A small accessory tube is fastened on top of a microscope by one screw, which users undo with their fingers to pack the instrument.

The tube is 11.5 mm in diameter and lies on its side. The screw passes straight down through a 3.2 mm hole across its axis, 7.5 mm from its rear end, then through a 0.5 mm washer, 7 mm wide, into an M3 thread in the aluminium body, 6.5 mm deep. Two dowels beside it take all sideways force. What is left for the screw is tipping: 20 N along the tube, up to 20.25 mm above the body, on that washer as the only seat.

It must not loosen in use, must be easy to grip, and is wiped often. Please plan for 1,000 a year.

Tipping gives 20 x 20.25 = 405 N mm. Over the washer's 3.5 mm radius that is 116 N of pull. Finger torque of 150 N mm on an M3 thread gives about 150/(0.2 x 3) = 250 N, so the tube can't tip over.

The shank is 17 mm long: 11.5 mm of tube, 0.5 mm of washer and 5 mm in the body, short of the thread's end. Only its last 7 mm are threaded.

The head is 7.7 mm across with 24 straight teeth over 4 mm of height. A plain 6 mm collar, 1.4 mm high, lifts the teeth off the tube and leaves room for fingertips.

Brass turns and threads cleanly in one set-up. The teeth are hobbed afterwards, and chrome plating gives a hard surface for wiping.

CAD program (CadQuery, mm):

```python
"""Mount screw."""

from math import pi, radians, tan
import cadquery as cq

MOUNT_SCREW = [(0, -17), (1.2, -17), (1.5, -16.7), (1.5, 0), (3, 0), (3, 1.4), (3.55, 1.4), (3.85, 1.7),
               (3.85, 5), (3.45, 5.4), (0, 5.4)]
SERRATION = (3.85, 1.4, 5.4, 24)  # r, from, to, teeth
MODULE = 0.3
FLANK = 25


def serration():
    """The gaps of a finger grip's fine, straight teeth."""
    r, z0, z1, count = SERRATION
    flank = [(t * MODULE, MODULE * (pi / 4 + t * tan(radians(FLANK)))) for t in (-1.25, 1.1)]
    gap = cq.Workplane("XY").polyline([(x, -y) for x, y in flank] + flank[::-1]).close().extrude(z1 - z0)
    return (
        cq.Workplane("XY", origin=(0, 0, z0))
        .polarArray(r - MODULE, 90 + 180 / count, 360, count)
        .eachpoint(lambda loc: gap.val().moved(loc))
    )


screw = cq.Workplane("XZ").polyline(MOUNT_SCREW).close().revolve(360, (0, 0, 0), (0, 1, 0))

result = screw.cut(serration())
```
